A light channel rail runs along the top of a robot's forearm and guides a hose. It needs two supports, 276 mm apart, and both should be the same piece; that is 200 a year.

Working up from the forearm: each support stands on a milled seat about 32 mm across, with an M8 thread in its centre, right through the 24 to 26 mm of wall into the hollow forearm. The rail's flat underside lies 82 mm above the seats. The rail is 36 mm wide with a 3 mm floor, and has a 9 mm hole over each thread. The hose slides through two guides on the rail's overhanging ends, one 32 mm and the other 116 mm beyond the nearer support. Its axis runs 55 mm above the rail's underside, and it can drag with 100 N in any direction at either guide. The forearm turns and swings all day, so nothing may work loose, and weight out there is unwelcome. Workshop air with some oil and dust.

Thread below, hole above: one long M8 screw can hold rail and support together, so the support need only be a spacer tube. Aluminium 6061-T6 keeps it light, and it needs no paint.

The tube is 16 mm across with a 9 mm bore and is sawn to 82 mm. Its metal section is 137 mm². With the screw tightened to 10 kN it is pressed with 73 MPa, well under the alloy's yield of about 275 MPa.

The worst drag is across the rail, at the guide 116 mm beyond a post. Over the 276 mm between the posts, 100 N there puts 142 N on the nearer one, 82 mm above its seat: 11.6 Nm. The hose's 55 mm above the rail's underside adds up to 5.5 Nm, 17.1 Nm in all. On a section modulus of 362 mm³ that is 47 MPa. It is about two thirds of the pressure from the screw, so the ends stay shut and the screw sees little change in load. That is what keeps it from working loose. The 16 mm diameter sits well inside both the seat and the rail's width.

CAD program (CadQuery, mm):

```python
"""Guide post."""

import cadquery as cq

M8_CLEAR = 9  # ISO 273 hole
GUIDE_Y = 210
POST_SEAT = 128
POST_D = 16


def make_guide_post():
    return (
        cq.Workplane("XY")
        .circle(POST_D / 2)
        .circle(M8_CLEAR / 2)
        .extrude(GUIDE_Y - POST_SEAT)
    )


result = make_guide_post()
```
